On a robot's suspension, a swinging arm must be caught when its wheel hangs free. This part hangs from a rail, passes through the arm's nose and carries the stop at its foot. All heights are measured down from the rail's underside.

- The rail is 3.04 mm thick, with a 5.5 mm hole on the part's axis.
- A spring guide with an 8.2 mm bore surrounds the upper 36 mm.
- The nose, with its spring cup, has a 15 mm hole. As the arm swings, the hole's edge comes within 4.3 mm of the part's axis.
- The stop's rubber pad is 26 mm across and 4 mm thick with an 8.2 mm bore, and its top must lie at 104.7 mm. The hanging arm slopes by 4°, so the nose meets the pad's edge first. The pad rests on a 3.04 mm washer with a 5.5 mm hole.
- Tension is about 70 N with the robot lifted; allow 350 N for the jolt.
- Dry indoor use, 600 a year.

Length follows from the stop: 104.7 mm to the pad's top plus 4 mm of pad gives 108.7 mm, so the washer closes against the rod's end and leaves the pad free round it.

Bright free-cutting steel bar of 7.94 mm goes in at its bought diameter. It leaves 0.26 mm in the guide's bore and about 0.3 mm where the nose comes nearest. Only the ends need work on the lathe: faced, chamfered 0.5 mm, drilled and tapped M5, 12 mm deep. An M5 × 12 screw through rail or washer then has 9 mm of thread. Both ends are alike, so the rod cannot be fitted the wrong way up.

The weakest section is the ring round the tapped hole, about 30 mm², with a section modulus of 41 mm³. At 350 N the pull alone gives 12 MPa. The nose bears on the pad's edge, up to 13 mm off the axis, so 350 N × 13 mm = 4550 N mm also bends the rod and adds up to 110 MPa. The sum, about 122 MPa, is under a third of the bright bar's yield of about 400 MPa. Zinc plating is enough for dry indoor use.

The part in CadQuery (millimetres):

```python
"""Spring rod. Its top, at the rail's underside, is z = 0, and it runs down to -z; the Z_ values are heights above the ground."""

import math
import cadquery as cq

LEAD_IN = 0.5
Z_RAIL = 153
PIVOT_Y, Z_PIVOT = -140, 55  # the swinging arm's axis
WHEEL = 140
Z_AXLE = WHEEL / 2
NOSE_THICK = 12
DROOP = 4
SPRING_Y = 72
Z_NOSE = Z_AXLE + NOSE_THICK / 2
ROD, ROD_HEAD, ROD_THREAD, DROOP_PAD = 7.938, 26, 12, 4
Z_DROOP = Z_PIVOT + (Z_NOSE - NOSE_THICK - Z_PIVOT) / math.cos(math.radians(DROOP)) - (SPRING_Y - PIVOT_Y + ROD_HEAD / 2) * math.tan(math.radians(DROOP))

ROD_LENGTH = Z_RAIL - Z_DROOP + DROOP_PAD

rod = (
    cq.Workplane("XY")
    .circle(ROD / 2)
    .extrude(-ROD_LENGTH)
    .edges("%CIRCLE")
    .chamfer(LEAD_IN)
    .faces(">Z")
    .workplane()
    .hole(5, ROD_THREAD)
    .faces("<Z")
    .workplane()
    .hole(5, ROD_THREAD)
)

result = rod
```
